A surgeon takes hair grafts with forceps through a 70 × 76 mm opening in a painted plastic nose, and this part must keep the forceps off the plastic. Round the opening is a recess 1 mm deep, 106.8 × 112.8 mm with 8 mm corners, and in its floor two magnets of 10 mm diameter lie flush, 47 mm each side of the opening's centre along the 76 mm direction. The part comes off by hand between patients and goes through the autoclave, so it must not rust, trap dirt or cut a glove; the 12 stations built each year need one apiece.

The magnets are already there, so the material has to be magnetic as well as stainless. That points to grade 430; the common 304 would barely hold.

A flat frame is the easiest shape to sterilise, with no folds or joints. It is laser cut from 1.21 mm sheet and tumbled until its edges are smooth.

Outside it measures 106 × 112 mm, which leaves 0.4 mm all round in the recess. The sheet stands 0.2 mm proud of the nose.

Its window is 64 × 70 mm. The steel therefore reaches 3 mm inside the plastic opening on every side, and forceps that stray meet steel first. The sides over the magnets are 21 mm wide and cover them fully.

The part in build123d (millimetres):

```python
"""Pick bezel. All that the forceps touch at the nose; it lifts off its magnets for the autoclave.

The opening's centre lies at x = 139, y = -54, over the middle of the belt that brings the grafts; z = 0 is the underside, on the recess's floor.
"""

from math import radians, sin, tan
from build123d import *

COVER_T = 1.21
PICK_SPAN, PICK_W, BEZEL_LAP, BEZEL_T = (104, 174), 76, 18, COVER_T
PULLEY_W = 56
BAR_Y, AXLE_COLLAR = -22, 4  # front face of the bars that carry the graft belt's pulleys
GRAFT_Y = BAR_Y - AXLE_COLLAR - PULLEY_W / 2


def rounded_wire(points):
    """A closed wire through (x, y) or (x, y, size): a size over 0 rounds that corner, one under 0 chamfers it."""
    runs = []
    for k, (x, y, *rest) in enumerate(points):
        here, size = Vector(x, y), rest[0] if rest else 0
        back, ahead = ((Vector(*points[j % len(points)][:2]) - here).normalized() for j in (k - 1, k + 1))
        half = radians(back.get_angle(ahead)) / 2
        cut = size / tan(half) if size > 0 else -size
        middle = here + (back + ahead).normalized() * (size / sin(half) - size) if size > 0 else None
        runs.append((here + back * cut, middle, here + ahead * cut))
    edges = []
    for (start, middle, end), (following, _, _) in zip(runs, runs[1:] + runs[:1]):
        if middle is not None:
            edges.append(Edge.make_three_point_arc(start, middle, end))
        elif (end - start).length > 1e-6:
            edges.append(Edge.make_line(start, end))
        if (following - end).length > 1e-6:
            edges.append(Edge.make_line(end, following))
    return Wire(edges)


class Contour(BaseSketchObject):
    """A polygon with rounded or chamfered corners."""

    def __init__(self, points, mode=Mode.ADD):
        area = sum(a[0] * b[1] - a[1] * b[0] for a, b in zip(points, [*points[1:], points[0]]))
        super().__init__(Face(rounded_wire(points if area > 0 else points[::-1])), mode=mode)


def rectangle(x, y, r):
    return [(x[0], y[0], r), (x[1], y[0], r), (x[1], y[1], r), (x[0], y[1], r)]


def pick_outline(grow, r):
    return rectangle((PICK_SPAN[0] - grow, PICK_SPAN[1] + grow), (GRAFT_Y - PICK_W / 2 - grow, GRAFT_Y + PICK_W / 2 + grow), r)


with BuildPart() as part:
    with BuildSketch():
        Contour(pick_outline(BEZEL_LAP, 8))
        Contour(pick_outline(-3, 6), Mode.SUBTRACT)
    extrude(amount=BEZEL_T)

result = part.part
```
